Two upright sheet-steel legs stand astride a motor on a robot's arm and carry a cable socket on a bridge. They bend easily sideways. Stiffen them: 100 N across, 265 mm above their feet, may move the top by less than 0.5 mm.

Datum: the motor's axis, at the legs' feet; y runs across. The legs' outer faces are at y ±52, and they reach from x −24 to 24 and up to z 228. Each has M4 threads at x −17, z 22 and 207. The motor is 80 mm square, 124 high, with its connectors on the +x side. It sheds heat to the air round it.

Cables run from the top towards −x between z 155 and 210, up to 39 mm off centre. Screw heads on the feet, 8 high, begin at y ±56.7. 400 a year.

A sheet is stiff in its own plane, so a web across the −x side ties the legs into a frame. The brace is a channel of 3 mm steel DC01, laser cut, bent twice and zinc plated. Its flanges clasp the legs from outside at y ±52.

The web's inner face is at x −43, 3 mm off the motor. It runs from z 12, above the foot screws, to 217. Two openings are unavoidable: a gate 80 wide from z 146 upwards for the cables, and a window 56 × 80 for the motor's air. Full-width bands, 28 and 26 mm high, remain below and above the window. Openings have 10 mm corners.

Each flange has two countersunk M4 holes. Flush heads leave the way to the foot screws free, 1.7 mm outside the flange. I estimate 0.35 mm of movement at 100 N, still to be tested.

The part in CadQuery (millimetres):

```python
"""Harness brace. A channel that joins the legs before the motor: by estimate, 100 N across the cable socket move the top 0.35 mm, where 0.5 is the limit."""

import cadquery as cq

CLEAR = {3: 3.4, 4: 4.5, 5: 5.5, 6: 6.6, 8: 9, 10: 11}  # ISO 273 medium holes

LEG_T = 3
LEG_Y = 52
BRACE_X, BRACE_END, BRACE_Z = -43, -9, (12, 217)  # the web's inner face and the flanges' ends; from and to, above the legs' feet
BRACE_SCREWS = [(-17, 22), (-17, 207)]  # x and height on each leg
BRACE_GATE, BRACE_WINDOW, BRACE_CORNER = (80, 146), (56, 80, 80), 10  # the cables' gate: width, sill; the motor's air: width, height, middle


def block(x0, width, corner):
    """From x0 to the flanges' ends, rounded along the web."""
    return (
        cq.Workplane("XY", origin=(x0, 0, BRACE_Z[0]))
        .box(BRACE_END - x0, width, BRACE_Z[1] - BRACE_Z[0], centered=(False, True, False))
        .edges("|Z and <X")
        .fillet(corner)
    )


def brace_opening(width, height, middle):
    """In the web: x across the arm, y upward."""
    return (
        cq.Workplane("YZ", origin=(BRACE_X, 0, middle))
        .rect(width, height)
        .extrude(-LEG_T)
        .edges("|X")
        .fillet(BRACE_CORNER)
    )


part = (
    block(BRACE_X - LEG_T, 2 * (LEG_Y + LEG_T), 2 * LEG_T)
    .cut(block(BRACE_X, 2 * LEG_Y, LEG_T))
    .cut(brace_opening(BRACE_GATE[0], BRACE_Z[1], BRACE_GATE[1] + BRACE_Z[1] / 2))
    .cut(brace_opening(*BRACE_WINDOW))
)

# flush heads let the legs' screws pass
screw = CLEAR[4]
result = (
    part.copyWorkplane(cq.Workplane("XZ", origin=(0, -(LEG_Y + LEG_T), 0)))
    .pushPoints(BRACE_SCREWS)
    .cskHole(screw, 2 * screw, 90, depth=LEG_T)  # for ISO 10642 heads
    .copyWorkplane(cq.Workplane("ZX", origin=(0, LEG_Y + LEG_T, 0)))
    .pushPoints([(z, x) for x, z in BRACE_SCREWS])
    .cskHole(screw, 2 * screw, 90, depth=LEG_T)
)
```
